- Lets an observer point a surveying telescope roughly by eye, before looking through it.
- It holds a bought glass sighting rod, 3.4 x 3.4 x 17 mm, parallel to the telescope's axis and open to view at both ends.
- Datum: the flat top of the telescope's cover, at the middle of the rod's length; x across, y along the sight line. The flat reaches about 12 mm to each side.
- Two holes in the cover for 2.2 mm tapping screws lie at x -6, y -5 and +5. They need a head seat 4.2 mm across, reached from above.
- The telescope turns right over, past a handle above and a cap below, so stay within 20 mm of height.
- Sun and rain, -20 to +40 °C; the odd knock. It mustn't glare.
- One a product, 800 a year.

A small black PC-ABS moulding is enough: a square tunnel for the rod, with a foot at one side for the screws. Black keeps reflections out of the observer's eye.

The tunnel is 6 mm wide, 7 mm high and 18 mm long, so the rod sits 0.5 mm inside each end and is guarded from knocks. The bore narrows from 3.75 to 3.44 mm. That is the draft its core needs, and the narrow end holds the rod with 0.04 mm of play. The wide end leaves 0.35 mm, so the rod is laid flat on the bore's floor, midway between the sides, and bonded in. About 1.1 mm of wall remains at the sides.

The mould opens along the bore, so the outside tapers by 0.17 mm toward one end. The underside does too, which leans the sight by 0.5 degrees when its screws draw it flat on the cover. The bore's floor slopes the same way by nearly as much, so a rod that lies on it stays parallel to the cover within 0.1 degrees. The two 2.4 mm screw holes run across that direction and need a slide.

The foot is 2.2 mm thick and reaches 8.8 mm to one side. The screws, at 6 mm, clear the tunnel and are driven straight from above.

The model, in CadQuery:

```python
"""Peep sight."""

import math
import cadquery as cq

SIGHT_Y, SIGHT_SCREWS = 3, ((-6, -2), (-6, 8))

SIGHT, SIGHT_BORE, SIGHT_FOOT = (6, 18, 7), 3.4, 2

w, length, h = SIGHT


def profile(less):
    """The sight's outline from behind, drawn in by less on every side."""
    return [
        (-8.8 + less, less),
        (w / 2 - less, less),
        (w / 2 - less, h - less),
        (less - w / 2, h - less),
        (less - w / 2, SIGHT_FOOT + 0.2 - less),
        (less - 8.8, SIGHT_FOOT + 0.2 - less),
    ]


sight = (
    cq.Workplane("XZ", origin=(0, -length / 2, 0))
    .polyline(profile(0)).close()
    .workplane(offset=-length)
    .polyline(profile(0.17)).close()
    .loft(ruled=True)
)

bore = SIGHT_BORE + 0.35
grow = 2 * length * math.tan(math.radians(-0.5))
peep = (
    cq.Workplane("XZ", origin=(0, -length / 2, h / 2 + 0.3))
    .rect(bore, bore)
    .workplane(offset=-length)
    .rect(bore + grow, bore + grow)
    .loft(ruled=True)
)

screws = (
    cq.Workplane("XY")
    .pushPoints([(x, y - SIGHT_Y) for x, y in SIGHT_SCREWS])
    .circle(1.2)
    .extrude(3, both=True)
)

result = sight.cut(peep).cut(screws)
```
